- Job: closes the rotor of a 28 mm brushless gimbal motor and joins its magnet ring to the shaft.
- Datum: motor axis and mounting face, z upwards. The motor may be 16 mm high.
- Magnet ring: 25.2 mm bore, 28 mm outside, top edge at z 12.7.
- Fourteen magnets end at z 11.8, equally spaced, each 4.4 mm wide and 25.16 mm across the backs. The cap must space them.
- Shaft: 5.02 mm seat with a 6 mm head, 0.4 mm high, which must not stand proud.
- Upper bearing: inner ring 6.2 mm across, top at z 11. A wave washer 0.2 mm high as fitted must be pressed on it, through an 8.2 mm opening that ends at z 11.7.
- Windings turn past below z 13, between radii 7 and 10 mm. Their core, 22 mm across, ends at z 11.9 and must turn freely too.
- A landing puts about 0.7 N m of bending on the shaft joint.
- Needed: 3,000 a year.

The shaft joint comes first, because 0.7 N m has to pass through a 5 mm bore. The bore grips over 3.7 mm, with 0.02 mm of press and retaining compound. A 13.2 mm boss backs it where the windings leave room.

A 7.6 mm hub reaches down through the 8.2 mm opening to z 11.2 and presses the wave washer. Round the boss the inside is hollowed to z 13.4, 0.4 mm above the windings, which leaves a 2.1 mm floor.

A 25.16 mm spigot centres the magnet ring. Fourteen seats, 4.6 mm wide, are milled into its end, and the fingers between them space the magnets. A recess 6.4 mm across and 0.4 mm deep hides the shaft's head. Four M2 holes lie on a 10 mm circle.

The cap is turned from 6061-T6 bar, with spigot, rim and bore in one chucking so that they run true. The hollow, seats and tapped holes follow on the mill.

The model, in CadQuery:

```python
"""Bell cap. A thick boss backs the hub, which grips the shaft over its whole length and presses the wave washer onto the upper inner ring."""

import cadquery as cq

M2 = 2
EDGE = 0.3  # edge breaks and lead-ins
MOTOR_D = 28
MOTOR_L = 15.5
CAP_Z = 12.7
CAP_BOLT_D = 10
BEARING_BORE = 5
BEARING_TOP = 11
SHAFT_HEAD_H = 0.4
WAVE_FITTED = 0.2
FLUX_BORE = 25.2
CAP_FLOOR_Z, CAP_HOLLOW_D, COIL_ROOM_D = 13.4, 23, 21.6
BOSS_D, BOSS_Z, HUB_D, HEAD_SINK_D = 13.2, 12.2, 7.6, 6.4
STACK_Z = 5.8
STACK_H = 6
POLES = 14
MAGNET_SEAT_W = 4.6  # fingers on the cap space the magnets
GLUE_PLAY = 0.04
SPIGOT_Z = STACK_Z + STACK_H
FINGER_Z = BEARING_TOP + WAVE_FITTED  # hub and fingers end in one plane
FINGER_H = SPIGOT_Z - FINGER_Z
HEAD_Z = MOTOR_L - SHAFT_HEAD_H


def turned(*profile):
    """A round piece from its half section (radius, z)."""
    return cq.Workplane("XZ").polyline(profile).close().revolve(360, (0, 0, 0), (0, 1, 0))


SPIGOT_D = FLUX_BORE - GLUE_PLAY
HUB_BORE = BEARING_BORE
LEAD = 0.2  # lead-ins on thin walls

rim, spigot, bore, sink = MOTOR_D / 2, SPIGOT_D / 2, HUB_BORE / 2, HEAD_SINK_D / 2
cap = turned((bore, FINGER_Z), (HUB_D / 2, FINGER_Z), (HUB_D / 2, BOSS_Z), (BOSS_D / 2, BOSS_Z),
             (BOSS_D / 2, CAP_FLOOR_Z), (COIL_ROOM_D / 2, CAP_FLOOR_Z), (COIL_ROOM_D / 2, BOSS_Z), (CAP_HOLLOW_D / 2, BOSS_Z), (CAP_HOLLOW_D / 2, FINGER_Z),
             (spigot - EDGE, FINGER_Z), (spigot, FINGER_Z + EDGE), (spigot, CAP_Z), (rim - LEAD, CAP_Z), (rim, CAP_Z + LEAD),
             (rim, MOTOR_L - EDGE), (rim - EDGE, MOTOR_L), (sink, MOTOR_L), (sink, HEAD_Z), (bore + LEAD, HEAD_Z), (bore, HEAD_Z - LEAD))
magnet_seats = (
    cq.Workplane("XY", origin=(0, 0, FINGER_Z))
    .polarArray(CAP_HOLLOW_D / 2, 0, 360, POLES)
    .box(MAGNET_SEAT_W, MAGNET_SEAT_W, FINGER_H, centered=(True, True, False))
)
bolt_holes = (
    cq.Workplane("XY")
    .polarArray(CAP_BOLT_D / 2, 0, 360, 4)
    .circle(M2 / 2)
    .extrude(MOTOR_L)
)

result = cap.cut(magnet_seats).cut(bolt_holes)
```
